This piece closes the top of a 3D printer's three-sided base, carries the heated bed above and the main board below. Measured from the centre, three level beams cross at 30°, 150° and 270°; their tops span 87 to 107 mm out, with a slot for M4 nuts at 97 mm. Display brackets stand on the 270° beam from 67 mm either side of its middle. Toward the towers, at 90°, 210° and 330°, belts and wires pass 125 mm out. Six M3 bed screws come down at a radius of 105 mm, every 60° from 18°, each with a spring pushing down with 17 N. The board hangs on four M3 studs, 4 mm long, on a rectangle of 79 x 121 mm; its centre lies 20 mm out toward 150°, with the long side in that direction. Leads drop from a 24 x 16 mm pad at the bed's centre. It reaches about 50 °C. 2,000 a year.

Everything meets this piece on two flat faces, so a laser-cut plate is enough. I take 5052-H32 aluminium, 4 mm thick. Its holes are tapped M3 directly, full depth for the board's studs, and no loose nuts are needed under the bed.

The main outline is a disc of 109.5 mm radius. It leaves 4.5 mm outside the bed screws' centres and stays 15 mm clear of the belts and wires. Each spring pushes down where its own screw pulls up, so the bed hardly bends the plate.

Three ears follow the beams. They take six M4 screws, 61 mm either side of each beam's middle, in 4.5 mm holes. The ears end at 66.5 mm, just short of the display brackets, and I use the same ear on all three sides.

A 40 mm hole in the centre clears the heater's pad, 29 mm over its corners, and passes the leads. The plate is tapped in a jig, deburred and anodised black.

CAD program (build123d, mm):

```python
"""Base cover."""

import math
from build123d import *

PROFILE = 20
FACE = PROFILE / 2
BEAM_R = 97
THIRDS = (0, 120, 240)  # turns from the 270° beam to itself and to those at 30° and 150°
MOTOR_HOLE_Z = -5
M4_CLEAR = 4.5
MOTOR_BOLTS = 31
BASE_H = MOTOR_BOLTS + 2 * (FACE + MOTOR_HOLE_Z) + PROFILE
COVER_T, COVER_R, EAR_X, EAR_Y, COVER_SCREW_X = 4, 109.5, 66.5, 104, 61
BED_SCREW_R = 105
BED_SCREW_TURN = 78
MAIN_HOLES = (79, 121)
MAIN_SHIFT = -20
MAIN_TURN = 240
STANDOFF = 25
CUT = Mode.SUBTRACT
PITCH = {2: 0.4, 2.5: 0.45, 3: 0.5, 4: 0.7, 5: 0.8, 6: 1}


def sin(degrees):
    return math.sin(math.radians(degrees))


def cos(degrees):
    return math.cos(math.radians(degrees))


def tan(degrees):
    return math.tan(math.radians(degrees))


def turn(xy, degrees):
    return (xy[0] * cos(degrees) - xy[1] * sin(degrees), xy[0] * sin(degrees) + xy[1] * cos(degrees))


def at(origin, z_dir, x_dir=None):
    """The place at origin whose z points along z_dir."""
    return Plane(origin=origin, x_dir=x_dir, z_dir=z_dir).location


def point(place, *xyz):
    return [round(v, 4) for v in (place * Pos(*(xyz or (0, 0, 0)))).position]


def outline(points, plane=Plane.XY):
    """A sketch through (x, y) or (x, y, corner radius)."""
    area = sum(a[0] * b[1] - b[0] * a[1] for a, b in zip(points, points[1:] + points[:1]))
    with BuildSketch(plane) as sketch:
        Polygon(*[p[:2] for p in (points if area > 0 else points[::-1])], align=None)
        for x, y, radius in (p for p in points if len(p) == 3):
            fillet(sketch.vertices().sort_by_distance((x, y, 0))[0], radius)
    return sketch.sketch


def section(points):
    """Half the section of a round piece, as (radius, z)."""
    return outline(points, Plane.XZ)


def hole(start, along, d, depth, **more):
    return {"at": list(start), "along": list(along), "d": d, "depth": depth, **more}


def tapped(start, along, size, thread, depth=None, pitch=None):
    fine = {"pitch": pitch} if pitch else {}
    pitch = pitch or PITCH[size]
    return hole(start, along, round(size - pitch, 2), depth or thread + 2 * pitch, tap=size, tap_depth=thread, **fine)


def drill(holes):
    """Cuts drilled, tapped and countersunk holes, with the drill's point, from the piece in hand."""
    for h in holes:
        r, wide = h.get("ream", h["d"]) / 2, h.get("tap", 0) / 2
        mouth = [(wide, 0), (wide, -h["tap_depth"]), (r, -h["tap_depth"])] if wide else [(r, 0)]
        if sink := h.get("countersink", 0) / 2:
            mouth = [(sink, 0), (r, r - sink)]
        bore = revolve(section([(0, 0), *mouth, (r, -h["depth"]), (0, -h["depth"] - r / tan(59))]), Axis.Z, mode=Mode.PRIVATE)
        add(at(h["at"], [-v for v in h["along"]]) * bore, mode=CUT)


BED_SCREWS = [turn((BED_SCREW_R, 0), BED_SCREW_TURN + 60 * k) for k in range(6)]
MAIN = Rot(0, 0, MAIN_TURN) * Pos(0, MAIN_SHIFT, BASE_H - STANDOFF) * Rot(0, 180, 0)
MAIN_POSTS = [MAIN * place for place in GridLocations(*MAIN_HOLES, 2, 2).local_locations]
COVER_TAPPED = [tapped((x, y, COVER_T), (0, 0, -1), 3, COVER_T + 1) for x, y in BED_SCREWS + [point(post)[:2] for post in MAIN_POSTS]]


def cover_sketch():
    with BuildSketch() as sketch:
        Circle(COVER_R)
        with PolarLocations(0, 3):
            add(outline([(-EAR_X, 0), (-EAR_X, -EAR_Y, 2), (EAR_X, -EAR_Y, 2), (EAR_X, 0)]))
        with Locations(*[turn((side * COVER_SCREW_X, -BEAM_R), a) for a in THIRDS for side in (-1, 1)]):
            Circle(M4_CLEAR / 2, mode=CUT)
        Circle(20, mode=CUT)  # for the bed's leads
    return sketch.sketch


with BuildPart() as part:
    extrude(cover_sketch(), COVER_T)
    drill(COVER_TAPPED)

result = part.part
```
